Installers need to see where the robot's centre plane is when they line it up with a machine. I'd like a small plate on the front of the base that shows it.

It goes on a vertical milled pad, 156 mm wide and 28 mm high, whose middle lies on the centre plane. Two M4 threads, 9 mm deep, are in the pad 12 mm below its top edge, 66 mm to each side. The base round it is painted bright red, and the mark must stand out from a few steps away and survive coolant and wiping.

It carries no load. We need 300 a year.

A painted or printed line would wear off, so the mark is cut right through the plate. An upright slot, 4 mm wide and 14 mm high, sits on the centre plane, midway between the two screws.

The plate is laser-cut from 3 mm DC01. Outline, slot and holes come from one cut, so the slot is true to the holes. At 152 x 22 mm it stays inside the milled pad on all sides. The screw holes are 4.5 mm, so the fitter can shift the plate about 0.2 mm to centre the slot before tightening.

It is deburred by tumbling and then powder-coated black, about 0.07 mm thick, which makes it stand out against the red base. Blackening would keep rust off only while it is oiled, and coolant and wiping take the oil away, so the plate would turn brown and stand out less. The laser cuts with nitrogen, as oxygen leaves a scale on the edges that would flake off and take the coat with it. The coat narrows the slot to about 3.86 mm and the screw holes to about 4.36 mm, which still lets the plate shift by about 0.2 mm.

The slot shows the milled iron of the pad, which would rust as well if it stayed bare, and leave a brown mark on a black plate. So the base's designer is asked to have the whole pad, 156 x 28 mm, painted with white two-part paint, its threads plugged, before the plate goes on. In the slot that paint lies 3 mm deep, out of a cloth's way.

The part in CadQuery (millimetres):

```python
"""Datum plate."""

import cadquery as cq

CLEARANCE = {3: 3.4, 4: 4.5, 5: 5.5, 6: 6.6, 8: 9, 10: 11, 12: 13.5, 16: 17.5, 20: 22}

thickness = 3
DATUM_SCREWS = [(-66, 0), (66, 0)]

# as cut; the black powder coat, 0.07 thick, isn't drawn
sheet = (
    cq.Workplane("XY")
    .rect(152, 22)
    .extrude(thickness)
    .edges("|Z")
    .fillet(1)
)

holes = (
    cq.Workplane("XY")
    .pushPoints(DATUM_SCREWS)
    .circle(CLEARANCE[4] / 2)
    .extrude(thickness)
)

window = (
    cq.Workplane("XY")
    .rect(4, 14)
    .extrude(thickness)
    .edges("|Z")
    .fillet(1.5)
)

result = sheet.cut(holes).cut(window)
```
